Six supports in each pocket sewing machine hold one flat part level above another: four stand on a wooden table under steel work surfaces, and two stand on the floor of a laser housing under a mirror shelf. Each bridges 97 mm from its foot; the part below has a 6.6 mm hole on the support's axis, through which an M6 screw reaches 13 mm up, and the part above has a countersunk hole on the same axis, whose M4 screw reaches 9 mm down. Allow 300 N straight down from a person leaning on the table, in a dry workshop, and plan for 1,800 a year.

The length matters most here, because several supports share one surface. A plain round bar, faced at both ends to 97 mm, gives that with the least work. I take 20 mm aluminium 6061-T6, which needs no coating indoors.

Strength doesn't set the diameter. Even at the M6 hole, 300 N on 286 mm² is about 1 MPa. The 20 mm gives a broad foot, so the support stands square when its screw is tightened.

The lower end is tapped M6, 16 mm deep for a screw that enters 13 mm. The upper end is tapped M4, 11 mm deep for 9 mm. Both screws therefore clamp before they reach the end of the thread. The holes are far apart in the bar and can't meet. Chamfers of 0.5 mm keep burrs off the seating faces.

The model, in OpenSCAD:

```openscad
// Post.

$fn = 96;

POST_D = 20;
POST_L = 97;
lead = 0.5;
eps = 0.01;

// thread diameter, pitch
PITCH = [[2.5, 0.45], [3, 0.5], [4, 0.7], [5, 0.8], [6, 1], [8, 1.25], [10, 1.5], [12, 1.75]];


// A solid shaft up from the origin, with a lead-in at both ends.
module shaft(d, length, lead = 0.4) {
    rotate_extrude()
        polygon([
            [0, 0], [d / 2 - lead, 0], [d / 2, lead],
            [d / 2, length - lead], [d / 2 - lead, length], [0, length]
        ]);
}

// Blind tapped hole down from the origin: the thread, and the tap drill beyond it.
module tapped(d, depth) {
    pitch = lookup(d, PITCH);
    core = round((d - pitch + 0.01) * 10) / 10 / 2;
    floor_z = depth + 2 * pitch;
    rotate_extrude()
        polygon([
            [0, eps], [d / 2, eps], [d / 2, -depth], [core, -depth],
            [core, -floor_z], [0, -floor_z - core * 0.6]
        ]);
}

// carries the tables, and the mirror shelf
module post() {
    difference() {
        shaft(POST_D, POST_L, lead);
        translate([0, 0, POST_L]) tapped(4, 11);
        rotate([180, 0, 0]) tapped(6, 16);
    }
}

post();
```
